Rain must not reach a slide switch and two lamps that show through a drone's top cover. One part should seal all three. Datum: the circuit board's face under the switch's middle, z up, mm.
- Switch: body 8.6 x 4.3 x 4.5 high. Its knob, 2 square, rises to z 8.5 and slides 1 either way along x. It must still be worked by a finger.
- Lamps: 3 mm LEDs at x ±13, domed tops at z 7.5. Their light must be seen.
- Cover over the switch: underside at z 5.5, with a slot 5.9 x 3.9 for the knob.
- Cover over the lamps: 4.4 holes, z 7.3 to 8.5.
- The board is screwed to the cover's underside; the seal should stay on the board while the two are joined.
- 1,000 a year, used from 0 to 40 °C.

Clear silicone does both jobs: it flexes with the knob and passes the lamps' light. It is moulded as liquid silicone.

A boot with 1.3 mm walls is stretched over the switch, 0.05 mm tight a side, and so stays on the board while that is joined to the cover. Its shoulder lies at z 5.5, just where the cover's underside comes, and carries a bead 0.6 mm high that the cover flattens all round the slot.

Through the slot stands a closed dome, only 0.5 mm thick. Inside, it is 4.6 mm long, which gives the knob its 2 mm of travel and 0.3 mm to spare at each end. The finger pushes the knob through it.

A web 1.3 mm thick joins the boot to two hoods over the lamps. Each is 4.8 mm across and plugs its 4.4 mm hole, with its top edge chamfered so that it finds the way in.

CAD program (CadQuery, mm):

```python
"""Panel seal."""

import cadquery as cq

COVER_Z1 = 81.5
SKIN = 1.2  # of the top cover
DISH_DEPTH = 1.8
LAMP_HOLE = 4.4
BOOT_T, BOOT_WALL, BOOT_BEAD = 0.5, 1.3, 0.6  # the panel's seal: dome, wall, and the bead that the cover flattens
BOOT_GRIP, SQUEEZE = 0.05, 0.2  # interference a side of the boot on the switch, and of a silicone plug in the cover
GAP = 0.3  # between moulded pieces
PANEL_TOP = 73
SWITCH_AT = (0, -9.5)
LAMPS = [(-13, -9.5), (13, -9.5)]
SWITCH_W, SWITCH_L, SWITCH_H, KNOB_W, KNOB_H, SWITCH_TRAVEL = 8.6, 4.3, 4.5, 2, 4, 2  # C&K OS102011 slide switch
LAMP_D, LAMP_Z, LAMP_BARREL = 3, 2.3, 3.7


def block(width, length, height, radius):
    return cq.Workplane("XY").rect(width, length).extrude(height).edges("|Z").fillet(radius)


def body(grow, height):
    return block(SWITCH_W + 2 * grow, SWITCH_L + 2 * grow, height, 0.2 + grow)


def dome(height, grow=0.0):
    """The room in which the switch's knob slides."""
    half, side = (KNOB_W + SWITCH_TRAVEL) / 2 + GAP + grow, KNOB_W / 2 + GAP + grow
    return block(2 * half, 2 * side, height, 0.5 + grow)


SEAL_SHOULDER, SEAL_WEB_Z = COVER_Z1 - DISH_DEPTH - SKIN - PANEL_TOP, LAMP_Z + 1.5


def make_panel_seal():
    """Origin on the panel board under the switch. A closed boot is stretched over the switch, and the cover presses on its bead; the knob is
    pushed through its thin dome. A web joins it to two hoods, which plug the lamps' holes and pass their light."""
    lamps, knob_top = [(x - SWITCH_AT[0], 0) for x, _ in LAMPS], SWITCH_H + KNOB_H + 0.1
    r, top = LAMP_HOLE / 2 + SQUEEZE, COVER_Z1 - PANEL_TOP

    boot = body(BOOT_WALL, SEAL_SHOULDER + BOOT_BEAD).cut(
        body(BOOT_WALL - BOOT_BEAD, BOOT_BEAD).translate((0, 0, SEAL_SHOULDER))
    )
    knob_dome = dome(knob_top + BOOT_T, BOOT_T).faces(">Z").edges().fillet(BOOT_T)
    web = (
        cq.Workplane("XY", origin=(0, 0, SEAL_WEB_Z))
        .rect(lamps[1][0] - lamps[0][0], LAMP_D)
        .extrude(BOOT_WALL)
    )
    hoods = (
        cq.Workplane("XY", origin=(0, 0, SEAL_WEB_Z))
        .pushPoints(lamps)
        .circle(r)
        .extrude(top - SEAL_WEB_Z)
        .faces(">Z")
        .edges()
        .chamfer(0.4)
    )
    seal = boot.union(knob_dome).union(web).union(hoods)

    seal = seal.cut(body(-BOOT_GRIP, SWITCH_H)).cut(dome(knob_top))
    lamp = (
        cq.Workplane("XZ")
        .moveTo(0, LAMP_Z)
        .lineTo(LAMP_D / 2, LAMP_Z)
        .lineTo(LAMP_D / 2, LAMP_Z + LAMP_BARREL)
        .tangentArcPoint((0, LAMP_Z + LAMP_BARREL + LAMP_D / 2), relative=False)
        .close()
        .revolve(360, (0, 0), (0, 1))
    )
    for x, y in lamps:
        seal = seal.cut(lamp.translate((x, y, 0)))
    return seal


result = make_panel_seal()
```
